- The loose half of a clamp that holds a welding torch on a robot.
- Datum: torch axis; heights run along it from the rear edge of the fixed jaw.
- Torch: insulated body 33 mm across, plain from −12.5 to 30 mm, with wider shoulders beyond; 0.6 kg.
- Fixed jaw: 48 mm wide and 30 mm high, with a half-round seat for the torch. Its face stops 0.5 mm short of the axis. Two M4 threads, 10 mm deep, lie 19.5 mm either side of the axis, 15 mm up.
- Load: 200 N along the torch, from a hand or a snagged hose.
- The torch is changed on site with a hex key.
- Spatter, heat, and a hand close by.
- Yearly need: 1,500.

To hold 200 N along the torch at a friction of 0.15 on both halves takes only 200 / 0.3 = 670 N, or 335 N from each screw. A mechanic will tighten harder than that, so over-tightening is the harder case. At 5 kN per screw, a torch that bore only at its back would bring the 7.5 mm of metal there to 5,000 × 19.5 / 281 = 347 MPa, past the 275 or so at which 6061-T6 yields. The body must therefore bear all round the 33 mm bore, and that fit is to be tested.

The block matches the jaw, 48 by 30 mm. Its face also stops 0.5 mm from the axis, which leaves a 1 mm gap, so the screws squeeze the torch and not the jaw.

The heads seat 8 mm out, in 7.4 mm wells, and an M4 × 16 then reaches 7.5 mm into the jaw. The screw spacing leaves only 0.85 mm between hole and torch bore. The wall outside each well is thinner still: 0.8 mm, running out to a sharp edge where the sloped corner cuts the well, and tumbling must blunt that edge. Sloped corners narrow the nose to 26 mm and spare the hand. It is milled from flat bar and tumbled.

CAD program (OpenSCAD, mm):

```openscad
// Torch clamp. The torch axis stands at x = 141, y = 0; heights along it start at z = 97, the rear edge of the fixed jaw.

$fn = 96;

BRACKET_WIDE = 48;
CLAMP_Z = 97;
CLAMP_HIGH = 30;
TORCH_X = 141;
TORCH_D = 33;
CLAMP_DEEP = 24;
CLAMP_NOSE = 26;
CLAMP_GAP = 1;
CLAMP_SCREWS = 39;
CLAMP_SEAT = 8;
CLAMP_WELL = 7.4;
SCREW_HOLE = 4.3;
eps = 0.01;

module clamp_face(x) {
    translate([x, 0, CLAMP_Z + CLAMP_HIGH / 2])
        rotate([0, 90, 0])
            children();
}

module clamp_plan() {
    half = BRACKET_WIDE / 2;
    cut = (BRACKET_WIDE - CLAMP_NOSE) / 2;
    translate([TORCH_X, 0])
        difference() {
            polygon([
                [CLAMP_GAP / 2, -half],
                [CLAMP_DEEP - cut - 3, -half],
                [CLAMP_DEEP, cut - half],
                [CLAMP_DEEP, half - cut],
                [CLAMP_DEEP - cut - 3, half],
                [CLAMP_GAP / 2, half]
            ]);
            circle(d = TORCH_D);
        }
}

module clamp_holes() {
    clamp_face(TORCH_X + CLAMP_SEAT)
        for (side = [-1, 1])
            translate([0, side * CLAMP_SCREWS / 2, 0]) {
                cylinder(d = CLAMP_WELL, h = CLAMP_DEEP);
                translate([0, 0, -CLAMP_SEAT])
                    cylinder(d = SCREW_HOLE, h = CLAMP_SEAT + eps);
            }
}

module clamp() {
    difference() {
        translate([0, 0, CLAMP_Z])
            linear_extrude(CLAMP_HIGH)
                clamp_plan();
        clamp_holes();
    }
}

clamp();
```
